Protects the lower edge of a digging bucket's side, where it scrapes along rock. Datum: the bucket's main pin, x toward the teeth, y toward the bucket's underside.

- Bucket side: flat, 12 thick. Its edge stands 8 beyond the shell.
- Shell outside: straight from (-125, 415) toward (330, 620), rounded R400 there, then on to (663, 485).
- From that point the lip, 35 thick, runs on 170 in the same line and ends against the side.
- A corner tooth can bring 26 kN into that lip end.
- The bucket is 800 wide over its sides and works in a 900 gap.
- Abrasion, knocks, wet stone. 80 a year.

Two jobs meet here: a surface that may wear away, and help for the corner where the lip pulls on the side. One 6 mm plate along the bottom edge does both. It brings the bucket to 812 over all, well inside the 900 gap, and makes the side 18 thick at the lip.

Its lower edge follows the shell's outside, including the R400 heel. That leaves the side's 8 mm rim free as a ledge for the weld. In front it stops 12 short of the lip's edge and reaches 47 across, so it covers the lip's whole 35 thickness and 12 more. The other corners are R12, so the weld runs round without stopping.

It is laser-cut S355, which welds without preheating; harder plate would last longer. Being flat, one piece fits either side.

The part in FreeCAD (millimetres):

```python
"""Side wear plate. It covers the side's heel, and doubles the corner in which the lip ends."""

import math
import FreeCAD as App
import Part
from FreeCAD import Vector

TOE = 12
BUCKET_PATH = ((150, 85), (-125, 85, 40), (-125, 415, 130), (330, 620, 400), (663, 485))
EDGE_W, EDGE_T = 170, 35  # the whole breakout force on the middle tooth bends it to 160 MPa
WEAR_PLATE_T, WEAR_PLATE_AT = 6, Vector(10, 434, 0)  # on each side, from this corner down over the lip's end


def polar(length, angle):
    return Vector(length * math.cos(math.radians(angle)), length * math.sin(math.radians(angle)), 0)


def bearing(way):
    return math.degrees(math.atan2(way.y, way.x))


def corner(at, radius):
    return at.x, at.y, radius


def outline(*corners):
    """A face from corners (x, y, radius)."""
    points = [Vector(x, y, 0) for x, y, _ in corners]
    arcs = []
    for i, (x, y, radius) in enumerate(corners):
        p = points[i]
        back = (points[i - 1] - p).normalize()
        ahead = (points[(i + 1) % len(points)] - p).normalize()
        half = back.getAngle(ahead) / 2
        reach = radius / math.tan(half)
        middle = p + (back + ahead).normalize() * (radius / math.sin(half) - radius)
        arcs.append((p + back * reach, middle, p + ahead * reach))
    edges = []
    for arc, following in zip(arcs, arcs[1:] + arcs[:1]):
        edges.append(Part.Arc(*arc).toShape())
        edges.append(Part.LineSegment(arc[2], following[0]).toShape())
    return Part.Face(Part.Wire(edges))


def span(start, angle, a, b):
    """How far it is from start, along the angle, to the line through a and b."""
    return (a - start).cross(b - a).z / polar(1, angle).cross(b - a).z


shoulder, heel, FLOOR_END = (Vector(c[0], c[1], 0) for c in BUCKET_PATH[2:])
FLOOR_ANGLE = bearing(FLOOR_END - heel)

lip = FLOOR_END + polar(EDGE_W - TOE, FLOOR_ANGLE)
top = WEAR_PLATE_AT + polar(span(WEAR_PLATE_AT, 90, shoulder, heel), 90)
plate = outline(
    corner(WEAR_PLATE_AT, TOE),
    corner(lip + polar(EDGE_T + TOE, FLOOR_ANGLE - 90), TOE),
    corner(lip, TOE),
    BUCKET_PATH[3],
    corner(top, TOE),
).extrude(Vector(0, 0, WEAR_PLATE_T))

result = plate
Part.show(result)
```
